Under the rear of a weight bench lies a cross member that spreads the leg's load to two feet. Please design it.

Datum: the middle of its top face, 63 mm above the floor. A plate 70 mm fore and aft and 140 mm across sits on it, held by two M10 bolts 55 mm to each side. The bolt heads, 5 mm high, are underneath and must clear the floor by at least 5 mm. Each bolt runs in a steel sleeve that enters from below with a 20 mm collar and stops under the top wall; its length will follow your section.

Each end is closed by a plate sloping at 45 degrees, which meets the top face 204 mm from the datum and runs outward as it goes down. Wheel lugs are welded to the rear face, between 15 and 41 mm below the top.

The load is 2,930 N, shared by feet 305 mm to each side. The bench may stand in a damp garage. 20,000 a year.

Stock steel tube 75 x 50 x 2, laid flat, fits everything around it. The 75 mm face seats the 70 mm plate, the 50 mm rear face takes the lugs, and the bolt heads end 8 mm above the floor.

Each foot pushes up with 1,465 N. At the bolts, 250 mm inboard, that makes 366 N·m. The holes cut the section modulus there to about 6,300 mm³, so the stress is 58 MPa, comfortable for S235.

Both ends are mitre-sawn at 45 degrees, giving 458 mm on the axis. All other work is drilling, done in a jig: 11 mm holes in the top wall for the bolts, and 20.25 mm holes in the lower wall, which let the sleeve collars in with 0.25 mm of play. The end plates seal the tube when they are welded on, so a 4 mm hole in the middle of the underside vents it. Powder coating after welding keeps off the damp.

CAD program (FreeCAD, mm):

```python
"""Cross tube. The origin is in the middle of the tube, 25 mm below the datum in its top face."""

import FreeCAD as App
import Part
from FreeCAD import Vector
from math import radians, tan

TUBE_W, TUBE_H, TUBE_R = 75, 50, 3
TUBE_WALL = 2
BOLT_PITCH, BOLT_HOLE = 110, 11  # ISO 273 clearance for M10
VENT_D = 4
SLEEVE_PLAY = 0.25
COLLAR_D = 20
CROSS_L = 458
SLOPE = 45
BOLT_Y = (-BOLT_PITCH / 2, BOLT_PITCH / 2)


def rounded_bar(w, h, length, radius):
    bar = Part.makeBox(w, length, h, Vector(-w / 2, -length / 2, -h / 2))
    long_edges = [e for e in bar.Edges if abs(e.tangentAt(e.FirstParameter).y) > 0.99]
    return bar.makeFillet(radius, long_edges)


def square_tube(w, h, length, wall=TUBE_WALL):
    outer = rounded_bar(w, h, length, TUBE_R)
    inner = rounded_bar(w - 2 * wall, h - 2 * wall, length, TUBE_R - wall)
    return outer.cut(inner)


# side profile with the sloped ends, taller than the tube
run = TUBE_H / tan(radians(SLOPE))
profile = Part.makePolygon([
    Vector(-TUBE_W, -CROSS_L / 2 - run, -TUBE_H),
    Vector(-TUBE_W, CROSS_L / 2 + run, -TUBE_H),
    Vector(-TUBE_W, CROSS_L / 2 - run, TUBE_H),
    Vector(-TUBE_W, -CROSS_L / 2 + run, TUBE_H),
    Vector(-TUBE_W, -CROSS_L / 2 - run, -TUBE_H),
])
mitre = Part.Face(profile).extrude(Vector(2 * TUBE_W, 0, 0))

result = square_tube(TUBE_W, TUBE_H, CROSS_L + 2 * TUBE_H).common(mitre)

for y in BOLT_Y:
    bolt_hole = Part.makeCylinder(BOLT_HOLE / 2, 2 * TUBE_H, Vector(0, y, -TUBE_H))
    collar_hole = Part.makeCylinder((COLLAR_D + SLEEVE_PLAY) / 2, TUBE_H, Vector(0, y, -TUBE_H))
    result = result.cut(bolt_hole).cut(collar_hole)

vent = Part.makeCylinder(VENT_D / 2, TUBE_H, Vector(0, 0, -TUBE_H))
result = result.cut(vent)

Part.show(result)
```
